- Job: join the right upright of a back-worn lifting frame to the plates across the back.
- Datum: the upright's axis; x forward, z up from the lower clamp's middle.
- Two clamps, 35 mm across and 45 long, sit on the upright at z = 0 and 393. Each has a flat lug at x = 25 with two M5 threads, 26 inboard of the axis, 14 above and below its middle.
- The plates lie on the rail's front and end 19 inboard of the axis, but the lowest runs on to 30 outboard between z = -47 and 47. Their M5 screws are 26 inboard, at z = 70, 110, 195 and 240, and need threads in the rail.
- Guides slide past in front at z = 34 and -34, from 5 inboard to 20 outboard. Their 17 mm flanges reach back to x = 23.8, and their 9.5 mm screw heads to x = 21.
- Load: in a snag, up to 1,200 N fore and aft at the upper clamp and 700 N at the lower.
- Outdoors, against clothing. 100 a year.

The rail has to lie flat on the lugs, then get out of the way of the sliding guides. One folded sheet does both. I use 1.5 mm 5052-H32, which takes an inside bend of one thickness without cracking.

The flat strip carries all eight holes on one line. Four of 5.5 mm pass the clamp screws. Four of 6.4 mm take M5 clinch nuts, as 1.5 mm is too thin to tap. Beside them the sheet steps back, from a front face at x = 26.5 to one at 19.5. That leaves 1.5 mm behind the guides' screw heads.

The sheet then rolls round the outside of the clamps at a mean radius of 13 mm, 0.5 mm clear of them at the nearest. This deep edge stiffens the 474 mm length, which a flat strip wouldn't. It's laser-cut, rolled, folded, drilled and painted, and its free edge and ends are broken because they face the wearer's arms.

The gap at the clamps allows for the folds. A fold holds its step only to about 0.2 mm, so with a gap of 0.1 mm the sheet could touch a clamp before it lies flat on the lugs. With 0.5 mm, 0.3 mm is left when the step is out by that much.

CAD program (build123d, mm):

```python
"""Right rail. Y is measured from the middle of the back, to the wearer's left; the brief's datum lies at (0, -110, 265)."""

import math
from collections import namedtuple
from functools import cache
from build123d import *

RIGHT = -1
CUT = Mode.SUBTRACT
CLEAR = {3: 3.4, 4: 4.5, 5: 5.5}
TUBE_Y = 110
CLAMP_Z = (265, 658)
CLAMP_D = 35
CLAMP_PITCH = 28
BOLT_Y = 84  # the line of the frame's screws
FACE_X = 26.5  # the plates lie on the rails here
RAIL_T, RAIL_Z, RAIL_EDGE, RAIL_STEP_Y, RAIL_LIP = 1.5, (230, 704), 76, (91.5, 100), 1
RAIL_NUT_Z = (335, 375, 460, 505)  # clinch nuts for the plates' own screws


def outline(corners):
    """A face from corners (x, y) or (x, y, radius)."""
    points, runs = [Vector(*c[:2]) for c in corners], []
    for k, p in enumerate(points):
        r = corners[k][2] if len(corners[k]) > 2 else 0
        a, b = (points[k - 1] - p).normalized(), (points[(k + 1) % len(points)] - p).normalized()
        half = math.radians(a.get_angle(b)) / 2
        runs.append([p + a * r / math.tan(half), p + (a + b).normalized() * (r / math.sin(half) - r), p + b * r / math.tan(half)] if r else [p])
    edges = []
    for run, after in zip(runs, runs[1:] + runs[:1]):
        edges += [Edge.make_three_point_arc(*run)] if len(run) > 1 else []
        edges += [Edge.make_line(run[-1], after[0])] if (run[-1] - after[0]).length > 1e-6 else []
    face = Face(Wire(edges))
    return face if face.normal_at().Z > 0 else -face


ALONG_X = Plane.YZ  # sketched in y and z


def spun(profile, at=((0, 0),), mode=Mode.ADD, on=Plane.XY):
    """Revolves a profile of (radius, height) at each place."""
    solid = Solid.revolve(Plane.XZ.location * outline(profile), 360, Axis.Z)
    add([on.location * Pos(*p) * solid for p in at], mode=mode)


def hole(d, mouth, end, at=((0, 0),), on=Plane.XY, lead=0):
    """A round hole from its mouth to its end, with a lead-in or countersink of 45 degrees."""
    start = [(d / 2 + lead, mouth), (d / 2, mouth + math.copysign(lead, end - mouth))] if lead else [(d / 2, mouth)]
    spun([(0, mouth), *start, (d / 2, end), (0, end)], at, CUT, on)


Strip = namedtuple("Strip", "points normals widths thick radii")
Fold = namedtuple("Fold", "start end axis angle centre before after side radius")


def strip(points, facing, width, thick, radius):
    """Sheet or webbing along points in its middle. facing: the way that all folds lie, or the way that each flat looks."""
    points = [Vector(p) for p in points]
    ways = [(b - a).normalized() for a, b in zip(points, points[1:])]
    normals = [Vector(f) - d * d.dot(Vector(f)) for d, f in zip(ways, facing)] if isinstance(facing, list) else [d.cross(Vector(facing)) for d in ways]
    return Strip(points, [n.normalized() for n in normals], width if isinstance(width, list) else [width] * len(points), thick,
                 radius if isinstance(radius, list) else [radius] * (len(points) - 2))


def folds(s):
    found = []
    for k, r in enumerate(s.radii):
        (a, p, b), n0, n1 = s.points[k:k + 3], s.normals[k], s.normals[k + 1]
        d0, d1, axis, angle = (p - a).normalized(), (b - p).normalized(), n0.cross(n1).normalized(), n0.get_angle(n1)
        way = math.copysign(1, axis.cross(n0).dot(d0))
        e0, e1, reach = axis.cross(n0) * way, axis.cross(n1) * way, r * math.tan(math.radians(angle) / 2)
        side = math.copysign(1, e1.dot(n0))
        found.append(Fold(p - d0 * reach / d0.dot(e0), p + d1 * reach / d1.dot(e1), axis, angle, p - e0 * reach + n0 * r * side, e0, e1, side, r))
    return found


def layer(s, lift):
    """The points and radii of a strip that lies on another, lift from its middle."""
    pairs = zip([s.normals[0], *s.normals], [*s.normals, s.normals[-1]])
    return [p + (a + b) * lift / (1 + a.dot(b)) for p, (a, b) in zip(s.points, pairs)], [f.radius - f.side * lift for f in folds(s)]


def folded(s):
    """The solid of a strip of one width whose folds all lie square across it."""
    way = (s.points[1] - s.points[0]).normalized()
    plane = Plane(s.points[0], way, s.normals[0].cross(way))
    rims = []
    for lift in (s.thick / 2, -s.thick / 2):
        points, radii = layer(s, lift)
        rims.append([(*tuple(plane.to_local_coords(p))[:2], r) for p, r in zip(points, [0, *radii, 0])])
    return Solid.extrude(plane.location * Pos(0, 0, -s.widths[0] / 2) * outline(rims[0] + rims[1][::-1]), plane.z_dir * s.widths[0])


CLAMP_FACE = FACE_X - RAIL_T
CLAMP_BOLT_Z = [z + way * CLAMP_PITCH / 2 for z in CLAMP_Z for way in (-1, 1)]
RAIL_MID, RAIL_WEB = sum(RAIL_Z) / 2, CLAMP_D / 2 + RAIL_T / 2 + 0.5  # clears the clamps by more than a fold's error


def rail_strip(side):
    path = [(FACE_X - RAIL_T / 2, RAIL_EDGE), (FACE_X - RAIL_T / 2, RAIL_STEP_Y[0]), (RAIL_WEB, RAIL_STEP_Y[1]), (RAIL_WEB, TUBE_Y + RAIL_WEB), (RAIL_LIP, TUBE_Y + RAIL_WEB)]
    return strip([(x, side * y, RAIL_MID) for x, y in path], (0, 0, side), RAIL_Z[1] - RAIL_Z[0], RAIL_T, [1.5 * RAIL_T, 1.5 * RAIL_T, 13])


@cache
def make_right_rail():
    with BuildPart() as part:
        add(folded(rail_strip(RIGHT)))
        hole(CLEAR[5], FACE_X, CLAMP_FACE, [(-BOLT_Y, z) for z in CLAMP_BOLT_Z], ALONG_X)
        hole(6.4, FACE_X, CLAMP_FACE, [(-BOLT_Y, z) for z in RAIL_NUT_Z], ALONG_X)
    return part.part


result = make_right_rail()
```
